At the lamp end of a projector tube, one part has to carry both the condenser lens and the moving grating. It is fitted and removed through a 150 mm round opening.

Datum: x, y from the beam axis, x along the grating's travel; depth from the tube's end face.

- Tube: 135 mm outside, 120 mm bore, four M4 threads on a 127.5 mm circle, at 80° and every 90° on.
- Grating parts stand on a plane 8 mm inside the tube: rail, M2 at (±22.5, −33); motor bracket, M3 at (−7, 30) and (−7, 44); sensor, M3 at (33, ±7.5); 4 mm stop pin at (−19.5, 27.5).
- Condenser: 50 mm, flat face 3 mm behind that plane, sprung by a washer in a 1 mm gap. A flanged ring holds it from behind with three M3 on a 60 mm circle, at 55°, 175°, 295°.
- Motor and sensor leads leave toward the lamp near (45, 18) and (50, 0).
- A 50 W lamp shines in. 60 a year.

Lens and grating must stay in line with the tube, so one turned piece carries all three fits: spigot, lens bore and mounting face. It is 6061, anodised black because it lies in the light.

A 119.95 mm spigot, 8 mm long, centres it and brings its face to the grating's plane. The 6 mm flange behind is 135 mm across, like the tube, and passes the 150 mm opening.

The lens lies in a 50.2 mm bore that ends at a 2 mm lip with a 46 mm aperture. The lip backs the spring washer: 2 mm of lip and 1 mm of gap put the flat face 3 mm behind the plane.

With 14 mm of thickness, the threads from both sides stay blind, so no light leaks through them. The stop pin is pressed into a 3.98 mm hole. The leads pass two 6 mm holes with broken edges.

CAD program (CadQuery, mm):

```python
"""Rear plate. Its z runs along the beam, from the lamp into the tube; the tube's end face lies at z = -216."""

import cadquery as cq
from math import copysign, cos, radians, sin

PITCH = {2: 0.4, 2.5: 0.45, 3: 0.5, 4: 0.7, 5: 0.8, 6: 1, 8: 1.25}  # ISO 261 coarse threads
CLEAR = {2: 2.4, 2.5: 2.9, 3: 3.4, 4: 4.5, 5: 5.5, 6: 6.6, 8: 9}  # ISO 273 clearance holes
LEAD_IN = 0.5
PIN_TIGHT = 3.98


def sind(angle):
    return sin(radians(angle))


def cosd(angle):
    return cos(radians(angle))


def polar(radius, angle):
    return radius * cosd(angle), radius * sind(angle)


def circle_of(radius, angles):
    return [polar(radius, a) for a in angles]


FOLD_ANGLE = 35
BARREL_D = 135
BARREL_BORE = 120
BARREL_REAR = -216
REAR_FLANGE_T, REAR_SPIGOT_T, APERTURE, REAR_SCREW_ANGLES = 6, 8, 46, range(45, 360, 90)
BENCH_Z, BENCH_BACK = BARREL_REAR + REAR_SPIGOT_T, BARREL_REAR - REAR_FLANGE_T
CONDENSER_D = 50
LIP_T = 2
SPACER_PCD = 60
SPACER_ANGLES = (55, 175, 295)
RAIL_Y = -33
RAIL_SCREW_X = 22.5
GRATING = (48, 44)
CARRIER_RIM = 3
CARRIER_X = GRATING[0] / 2 + CARRIER_RIM
EAR_X = (-CARRIER_X, -12)
LEAD_Y = 37
BRACKET_SCREWS = [(-7, LEAD_Y + dy) for dy in (-7, 7)]
GRATING_STOP = (sum(EAR_X) / 2, 27.5)  # the stop pin, which stands in a slot of the grating's carrier
FORK_X = CARRIER_X + 6
FORK_PITCH = 15
GRATING_LEAD_AT, FORK_LEAD_AT = (45, 18), (50, 0)
C = LEAD_IN
CELL_BORE = CONDENSER_D + 0.2
REAR_PLATE_SECTION = [(CELL_BORE, BENCH_BACK, C), (BARREL_D, BENCH_BACK, C), (BARREL_D, BARREL_REAR, C), (BARREL_BORE - 0.05, BARREL_REAR), (BARREL_BORE - 0.05, BENCH_Z, C),
                      (APERTURE, BENCH_Z, C), (APERTURE, BENCH_Z - LIP_T), (CELL_BORE, BENCH_Z - LIP_T)]


def drilled(points, z, d, depth):
    """Drills that enter at height z; a negative depth runs towards -z."""
    return cq.Workplane("XY", origin=(0, 0, z)).pushPoints(points).circle(d / 2).extrude(depth)


def tapped(points, z, d, depth):
    """A blind thread, with the core hole running on under it."""
    pitch = PITCH[d]
    core_depth = depth + copysign(2.5 * pitch, depth)
    return drilled(points, z, d, depth).union(drilled(points, z, d - pitch, core_depth))


def section_points(section):
    """(radius, z) round a turned section, with its chamfers."""
    plain, points = [cq.Vector(p[0] / 2, p[1]) for p in section], []
    for i, p in enumerate(section):
        if len(p) == 2:
            points.append(plain[i])
        else:
            points += [plain[i] + (plain[k % len(plain)] - plain[i]).normalized() * p[2] for k in (i - 1, i + 1)]
    return [(p.x, p.y) for p in points]


def turned(section):
    return cq.Workplane("XZ").polyline(section_points(section)).close().revolve(360, (0, 0, 0), (0, 1, 0))


rear_screws = circle_of((BARREL_D + BARREL_BORE) / 4, [a + FOLD_ANGLE for a in REAR_SCREW_ANGLES])
spacer_screws = circle_of(SPACER_PCD / 2, SPACER_ANGLES)
rail_screws = [(s * RAIL_SCREW_X, RAIL_Y) for s in (-1, 1)]
fork_screws = [(FORK_X, s * FORK_PITCH / 2) for s in (-1, 1)]
cable_ways = [GRATING_LEAD_AT, FORK_LEAD_AT]
CABLE_D = 6

plate = (
    turned(REAR_PLATE_SECTION)
    .cut(drilled(rear_screws, BENCH_BACK, CLEAR[4], REAR_FLANGE_T))
    .cut(tapped(spacer_screws, BENCH_BACK, 3, 7.5))
    .cut(tapped(rail_screws, BENCH_Z, 2, -4.5))
    .cut(tapped(BRACKET_SCREWS + fork_screws, BENCH_Z, 3, -7))
)

# through holes with both their edges broken
plate = (
    plate.cut(drilled(cable_ways, BENCH_Z, CABLE_D, BENCH_BACK - BENCH_Z))
    .edges("%CIRCLE")
    .filter(lambda e: abs(e.radius() - CABLE_D / 2) < 1e-4)
    .chamfer(LEAD_IN)
)

plate = plate.cut(drilled([GRATING_STOP], BENCH_Z, PIN_TIGHT, -8.5))

result = plate
```
